- Covers the right front corner of a robot's upper body, and holds one end of the metal side panel.
- Datum: distance out from the middle plane, distance ahead of the drive axle, height above the floor.
- Outline of the base below: nose 483 ahead up to 189 out, then an angled face to 330 out, 381 ahead; radii 50 and 85.
- Neighbouring shell: ends 171 out. It spans heights 387 to 523, with an edge radius of 24 and a face that starts 1 behind the base's outline and leans back 12 more.
- Side panel: 2 thick, flush at 330 out. Its flat end runs from 311 to 245 ahead, up to height 497. Three tapping screws of 3.5 mm at (ahead, height): (298, 402), (298, 480), (264, 441).
- Mounting plate: top at 390, M5 thread 280 out, 335 ahead.
- Bracket: M5, 12 behind the base's angled face, 66 along it from the nose, height 407.
- Badge on the shell's angled face: centred over the bracket's screw, two tapping screws of 2.9 mm, 84 apart, height 447.
- Top cover: 3 thick, flush. Its edge runs 443.5 ahead, 303.5 out and 39.5 behind the base's angled face; radii 23.5 and 58.5.
- 50 a year.

Three faces at different angles, two of them leaning, run into a rounded top edge here. Sheet metal would need several welded pieces, so the corner is printed in PA12 powder with a 4 mm wall, and painted.

The side panel sits in a recess 2 mm deep. Behind it is a 6 mm flange with a boss at each of the three screws, since a thin wall alone would strip. The recess leaves a 1 mm seam.

Two M5 screws hold the shell. One goes through a pad on the angled face into the bracket. Its seat is 6 mm behind the base's face, but the shell's face stands 2.8 mm back there, so the recess is 3.2 mm deep: it takes a button head, 2.75 mm high, but not a cap head. The other goes through a 5 mm foot on the mounting plate, near the side panel's end, so the flange can't be pulled outward by the panel.

Two bosses behind the angled face take the badge's screws. A ledge 3 mm below the top carries the top cover flush.

The part in FreeCAD (millimetres):

```python
"""Right front corner."""

import FreeCAD as App
import Part
from FreeCAD import Vector

HALF_WIDTH, NOSE = 330, 483
NOSE_HALF, NOSE_CUT = 189, 102  # half the flat of the nose; how far back its corners are cut
SIDE_R, END_R = 85, 50
SKIN_Z = (58, 382)
SKIN_T = 2
SEAM = 1
SHELL = (387, 523, -1, -13)
SHELL_TOP = SHELL[1]
SHELL_R = 24
WALL = 4
SPLIT = 0.5
FRONT_HALF = 171
SIDE_PANEL_Y, SIDE_PANEL_HALF, SIDE_PANEL_Z, SIDE_PANEL_TOP, LIP_Y = -44, 267, 441, 497, (-245, 211)
SIDE_PANEL_HOLES = [(254, 39), (254, -39), (220, 0)]
REBATE_T = 6
COVER_T = 3
COVER_Y = (-444, 363)
COVER_INSET = 26
SHELL_SCREW_Z = 407
SHELL_SEAT = 6
BRACKET_IN = 12
BADGE_ALONG = 66
BADGE_Z = 447
BADGE_SCREW = 42
THICK_T = 8
MODULE_TOP = SKIN_Z[1] + THICK_T
CLEAR = {3: 3.4, 4: 4.5, 5: 5.5, 6: 6.6, 8: 9}
PILOT = {2.9: 2.3, 3.5: 2.8}  # for tapping screws in plastic
X, Z = Vector(1, 0, 0), Vector(0, 0, 1)
FAR = 1000


def box(x0, x1, y0, y1, z0, z1):
    return Part.makeBox(x1 - x0, y1 - y0, z1 - z0, Vector(x0, y0, z0))


def rod(start, end, d):
    """A cylinder about z from start to end."""
    return Part.makeCylinder(d / 2, end - start, Vector(0, 0, start))


def placed(shape, place):
    return shape.transformed(place.toMatrix())


def plane(origin, x_dir, z_dir):
    return App.Placement(origin, App.Rotation(x_dir, z_dir.cross(x_dir), z_dir, "ZXY"))


CORNER = Vector(HALF_WIDTH - NOSE_HALF, NOSE_CUT, 0).normalize()  # along the left front corner
CORNER_OUT = Vector(CORNER.y, -CORNER.x, 0)


def lean(band):
    return (band[3] - band[2]) / (band[1] - band[0])


def stands_out(band, z):
    return band[2] + lean(band) * (z - band[0])


def nose_face(band, x, z):
    return plane(Vector(x, -NOSE - stands_out(band, z), z), X, Vector(0, -1, -lean(band)))


def corner_face(band, along, z):
    origin = Vector(NOSE_HALF, -NOSE, z) + CORNER * along + CORNER_OUT * stands_out(band, z)
    return plane(origin, CORNER, CORNER_OUT - Z * lean(band))


def round_corners(body, side, side_r, end_r):
    """Rounds the upright edges at both ends of the left front corner."""
    edges = [e for e in body.Edges
             if e.BoundBox.ZLength > 1 and e.CenterOfMass.x > side - 1 and e.CenterOfMass.y < -1]
    body = body.makeFillet(side_r, edges)
    edges = [e for e in body.Edges if e.BoundBox.ZLength > 1 and 1 < e.CenterOfMass.x < NOSE_HALF]
    return body.makeFillet(end_r, edges)


def hull(band, inset, edge):
    """The left front of the body between two heights, less inset all round; edge rounds its top."""
    side, top = HALF_WIDTH - inset, band[1] - inset
    outside = box(-FAR, FAR, -FAR, FAR, -inset, FAR)
    body = box(0, side, -FAR, 0, band[0], top)
    for face in (nose_face(band, 0, band[0]), corner_face(band, 0, band[0])):
        body = body.cut(placed(outside, face))
    body = round_corners(body, side, SIDE_R - inset, END_R - inset)
    rim = [e for e in body.Edges
           if e.BoundBox.ZMin > top - 0.1 and e.CenterOfMass.x > 1 and e.CenterOfMass.y < -1]
    return body.makeFillet(edge - inset, rim)


def cover(start, end, grow=0):
    """The left front of the opening in the shell's top, as a solid from start to end."""
    inset = COVER_INSET - grow
    reach = CORNER_OUT.dot(Vector(NOSE_HALF, -NOSE, 0)) + SHELL[3] - inset
    front, side = COVER_Y[0] - grow, HALF_WIDTH - inset
    corners = [(0, front), ((reach - CORNER_OUT.y * front) / CORNER_OUT.x, front),
               (side, (reach - CORNER_OUT.x * side) / CORNER_OUT.y), (side, 0), (0, 0)]
    points = [Vector(x, y, start) for x, y in corners]
    body = Part.Face(Part.makePolygon(points + points[:1])).extrude(Vector(0, 0, end - start))
    return round_corners(body, side, 59 + grow, 24 + grow)


CORNER_SCREW = Vector(NOSE_HALF, -NOSE, SHELL_SCREW_Z) + CORNER * BADGE_ALONG
CORNER_FIXING = plane(CORNER_SCREW, CORNER, CORNER_OUT)
SIDE_PANEL_ENDS = (SIDE_PANEL_Y - SIDE_PANEL_HALF, SIDE_PANEL_Y + SIDE_PANEL_HALF)
FRONT_PANEL_SCREWS = [(SIDE_PANEL_Y - u, SIDE_PANEL_Z + v) for u, v in SIDE_PANEL_HOLES]
CORNER_FOOT_SCREW = (280, -335)
BADGE_FACE = corner_face(SHELL, BADGE_ALONG, BADGE_Z)


def shell_ring():
    shell = hull(SHELL, 0, SHELL_R).cut(hull(SHELL, WALL, SHELL_R))
    shell = shell.fuse(cover(SHELL_TOP - 2 * WALL, SHELL_TOP - COVER_T, 4)).removeSplitter()  # ledge for the top cover
    shell = shell.cut(cover(SHELL_TOP - COVER_T, FAR))
    return shell.cut(cover(0, FAR, -8))


def fixing_pad(shell, place):
    """Adds a pad that meets the bracket, with a recess for its screw."""
    pad = box(-14, 14, MODULE_TOP + 1 - SHELL_SCREW_Z, 14, -BRACKET_IN, 0)
    shell = shell.fuse(placed(pad, place).common(hull(SHELL, 1, SHELL_R))).removeSplitter()
    recess = rod(-SHELL_SEAT, 5, 14).fuse(rod(-BRACKET_IN, -SHELL_SEAT, CLEAR[5]))
    return shell.cut(placed(recess, place))


def panel_rebate(shell, flange, screws):
    """A flange behind one end of the side panel, with a boss for each of its screws."""
    seat = HALF_WIDTH - SKIN_T
    start = HALF_WIDTH - BRACKET_IN
    panel = box(seat, FAR, SIDE_PANEL_ENDS[0] - SEAM, SIDE_PANEL_ENDS[1] + SEAM, 0, SIDE_PANEL_TOP + SEAM)
    panel = panel.makeFillet(4, [e for e in panel.Edges if e.BoundBox.XLength > 1])
    shell = shell.cut(panel)
    shell = shell.fuse(box(seat - REBATE_T, seat, *flange)).removeSplitter()
    for y, z in screws:
        shell = shell.fuse(Part.makeCylinder(4, seat - start, Vector(start, y, z), X))
    shell = shell.removeSplitter()
    for y, z in screws:
        shell = shell.cut(Part.makeCylinder(PILOT[3.5] / 2, seat - start, Vector(start, y, z), X))
    return shell


def make_left_front_corner():
    shell = shell_ring()
    shell = shell.common(box(FRONT_HALF + SPLIT, FAR, -FAR, LIP_Y[0] - SPLIT, 0, FAR))
    flange = (SIDE_PANEL_ENDS[0] - 6, LIP_Y[0] - SPLIT, MODULE_TOP + 1, SIDE_PANEL_TOP + 6)
    shell = panel_rebate(shell, flange, FRONT_PANEL_SCREWS)
    shell = fixing_pad(shell, CORNER_FIXING)
    x, y = CORNER_FOOT_SCREW
    foot = box(x - 10, HALF_WIDTH - 3, y - 12, y + 12, MODULE_TOP, MODULE_TOP + 5)
    shell = shell.fuse(foot).removeSplitter()
    shell = shell.cut(Part.makeCylinder(CLEAR[5] / 2, MODULE_TOP + 5, Vector(x, y, 0)))
    bosses = [BADGE_FACE * App.Placement(Vector(u, 0, 0), App.Rotation()) for u in (-BADGE_SCREW, BADGE_SCREW)]
    for place in bosses:
        shell = shell.fuse(placed(rod(-9, -1, 8), place))
    shell = shell.removeSplitter()
    for place in bosses:
        shell = shell.cut(placed(rod(-10, 1, PILOT[2.9]), place))
    return shell.removeSplitter()


piece = make_left_front_corner()

result = piece.mirror(Vector(0, 0, 0), X)
Part.show(result)
```
